- Intermediate shaft between the two gear stages of an electric car's drive.
- Datum: the middle of the shaft's axis, z along it.
- Input: a gear with a 50.00 mm bore, 149 mm over its tooth roots, sits from z = 16 to 50. It delivers 1,004 N m at peak, 45 % of that continuously, and must not slip.
- Output: the shaft drives a spur wheel with 64 teeth, module 3, 20°, 127.5 mm away, face from z = -30 to 6. Mesh backlash 0.2 mm.
- Bearings: bore 30 mm, width 16 mm, from z = -70 to -54 and from 54 to 70. Their inner rings are 41 mm outside.
- Peak bearing load 23 kN on the left (negative z).
- Oil-splashed; up to about 4,060 rpm.
- 500 a year.

The output centre distance leaves 2 × 127.5/3 - 64 = 21 teeth, a pinion only 69 mm over its tips. I cut it in one piece with the shaft, so there is no second joint to carry 1,004 N m. 16MnCr5 is turned from bar, hobbed, case-hardened and ground on its seats.

The input gear is shrunk on a seat of 50.09 mm. That 0.09 mm interference gives about 168 MPa of pressure, which at friction 0.08 holds about 1,690 N m over the 32 mm of seat that a relief groove leaves, so no key weakens the shaft.

A 55 mm collar between the gears locates the input gear. It lies just under the pinion's 55.5 mm root circle, so the hob runs out over it.

The journals are 30.015 mm, a light press fit. Beside the left one the neck is 38 mm, a shoulder that stays within the bearing's inner ring. Next to the pinion this neck sees 23 kN × 32 mm, or 137 MPa.

A sharp inside corner beside the pinion would raise the 137 MPa three- to fourfold, past the roughly 400 MPa that this steel bears in rotating bending, and the neck could crack. So the neck has a 2 mm radius there, which about doubles the stress to 270 MPa. The journals have 0.6 mm radii at their shoulders, which clear the bearings' corners, and the short neck beside the input gear has a 1 mm radius at the gear's seat.

At the collar the seat has a relief groove, 2 mm wide and 0.6 mm deep. Its 0.6 mm radius at the collar ends level with the seat and so clears the gear's square bore edge; its other side slopes up to the seat.

Only the collar's corner at the pinion stays sharp, because a radius would stand in the hob's way. It sees 23 kN × 68 mm less 34 kN × 18 mm, or 58 MPa of bending, with 31 MPa of torsion. Together they come to 79 MPa, and even fourfold that is 316 MPa, still under 400.

The model, in build123d:

```python
"""Layshaft."""

import math
from build123d import *

Z = Vector(0, 0, 1)


def turn_at(corners, k):
    """The ways back and on from a corner, and half the angle between them."""
    at = Vector(*corners[k][:2])
    back, on = ((Vector(*corners[(k + step) % len(corners)][:2]) - at) for step in (-1, 1))
    return back, on, max(min(math.radians(back.get_angle(on)), math.pi - 1e-6), 1e-6) / 2


def settled(corners):
    """Corners as (u, v, radius), with no radius larger than its sides allow."""
    out = []
    for k, c in enumerate(corners):
        back, on, half = turn_at(corners, k)
        out.append((c[0], c[1], min(c[2], 0.48 * min(back.length, on.length) * math.tan(half), 20000) if len(c) > 2 else 0))
    return out


def edges_round(corners):
    """The arcs and lines of an outline, in the order of its corners."""
    arcs, ends = [], []
    for k, (u, v, r) in enumerate(settled(corners)):
        back, on, half = turn_at(corners, k)
        at, back, on = Vector(u, v), back.normalized(), on.normalized()
        ends.append((at + back * (r / math.tan(half)), at + on * (r / math.tan(half))))
        if r:
            arcs.append(Edge.make_three_point_arc(ends[k][0], at + (back + on).normalized() * (r / math.sin(half) - r), ends[k][1]))
    return arcs + [Edge.make_line(ends[k - 1][1], ends[k][0]) for k in range(len(ends))]


def outline(corners):
    """A face through corners (u, v) or (u, v, radius)."""
    face = Face(Wire(edges_round(corners)))
    return face if face.normal_at().Z > 0 else -face


def polar(radius, angle, about=(0, 0)):
    return about[0] + radius * math.cos(math.radians(angle)), about[1] + radius * math.sin(math.radians(angle))


def rod(d, start, end):
    return Solid.make_cylinder(d / 2, (Vector(end) - Vector(start)).length, Plane(start, z_dir=Vector(end) - Vector(start)))


PITCH = {3: 0.5, 4: 0.7, 5: 0.8, 6: 1, 8: 1.25, 10: 1.5, 12: 1.75, 14: 2, 16: 2, 20: 2.5, 22: 1.5}


def bored(hole):
    """What a drill, and a tap after it, take away."""
    at, along = Vector(hole.at), Vector(hole.along).normalized()
    if hole.sink:
        return rod(hole.d, at, at + along * hole.depth).fuse(Solid.make_cone(hole.sink / 2, 0, hole.sink / 2, Plane(at, z_dir=along)))
    if not hole.tap:
        return rod(hole.d, at, at + along * hole.depth)
    return rod(hole.d, at, at + along * hole.tap).fuse(rod(hole.d - PITCH[hole.d], at, at + along * hole.depth))


def drilled(piece, holes):
    with BuildPart() as part:
        add(piece)
        for hole in holes:
            add(bored(hole), mode=Mode.SUBTRACT)
    return part.part


def turned(profile, holes=()):
    """A piece revolved about z from corners (r, z) or (r, z, radius)."""
    with BuildPart() as part:
        revolve(Plane.XZ * outline(profile), Axis.Z)
    return drilled(part.part, holes)


SECOND = (3, 21, 64)
FIRST_FACE, SECOND_FACE, BACKLASH = (16, 50), (-30, 6), 0.2
CASE_ROOM = 54
SHAFT_BEARING = (30, 62, 16)


def toothed(module, teeth, low, high):
    """Involute teeth at 20 degrees, with one tooth on the x axis."""
    pitch_r = module * teeth / 2
    base, root, tip = pitch_r * math.cos(math.radians(20)), pitch_r - 1.25 * module, pitch_r + module
    involute = lambda r: math.degrees(math.tan(a := math.acos(min(base / r, 1))) - a)
    half = lambda r: math.degrees((math.pi * module - BACKLASH) / 4 / pitch_r) + involute(pitch_r) - involute(r)
    start = max(base, root)
    radii = [start + (tip - start) * f for f in (0, 0.15, 0.4, 0.7, 1)]
    edges = []
    for k in range(teeth):
        at = 360 * k / teeth
        edges += [Edge.make_spline([Vector(*polar(r, at + s * half(r))) for r in radii]) for s in (-1, 1)]
        edges += [Edge.make_line(polar(root, at + s * half(start)), polar(start, at + s * half(start))) for s in (-1, 1) if start > root]
        edges.append(Edge.make_three_point_arc(polar(tip, at - half(tip)), polar(tip, at), polar(tip, at + half(tip))))
        edges.append(Edge.make_three_point_arc(polar(root, at + half(start)), polar(root, at + 180 / teeth), polar(root, at + 360 / teeth - half(start))))
    return Solid.extrude(Plane.XY.offset(low) * Face(Wire(edges)), Z * (high - low))


def geared(profile, module, teeth, face, holes=()):
    """A turned blank with teeth hobbed over its face."""
    with BuildPart() as gear:
        add(turned(profile, holes))
        add(rod(module * (teeth + 4), (0, 0, face[0]), (0, 0, face[1])).cut(toothed(module, teeth, face[0] - 1, face[1] + 1)), mode=Mode.SUBTRACT)
    return gear.part


def stepped(*steps):
    """The profile of a shaft from (diameter, from, to), its ends chamfered. Two more numbers are the radii at a step's two corners."""
    corners = [(d / 2, z, r) for d, low, high, *radii in steps for z, r in zip((low, high), radii or (0, 0))]
    (r0, z0, _), (r1, z1, _) = corners[0], corners[-1]
    return [(0, z0), (r0 - 1, z0), (r0, z0 + 1), *corners[1:-1], (r1, z1 - 1), (r1 - 1, z1), (0, z1)]


tip_d = lambda module, teeth: module * (teeth + 2)
JOURNAL, SEAT_END = SHAFT_BEARING[0] + 0.015, CASE_ROOM + SHAFT_BEARING[2]
WHEEL_SEAT = 50.09
RELIEF = (WHEEL_SEAT - 1.2, FIRST_FACE[0], FIRST_FACE[0] + 1.3, 0.6, 0.6)  # the groove at the collar; from its end the profile slopes up to the seat
LAYSHAFT = stepped((JOURNAL, -SEAT_END, -CASE_ROOM, 0, 0.6), (38, -CASE_ROOM, SECOND_FACE[0], 0, 2), (tip_d(*SECOND[:2]), *SECOND_FACE), (55, SECOND_FACE[1], FIRST_FACE[0]), RELIEF, (WHEEL_SEAT, FIRST_FACE[0] + 2, FIRST_FACE[1]), (36, FIRST_FACE[1], CASE_ROOM, 1, 0), (JOURNAL, CASE_ROOM, SEAT_END, 0.6, 0))

result = geared(LAYSHAFT, *SECOND[:2], SECOND_FACE)
```
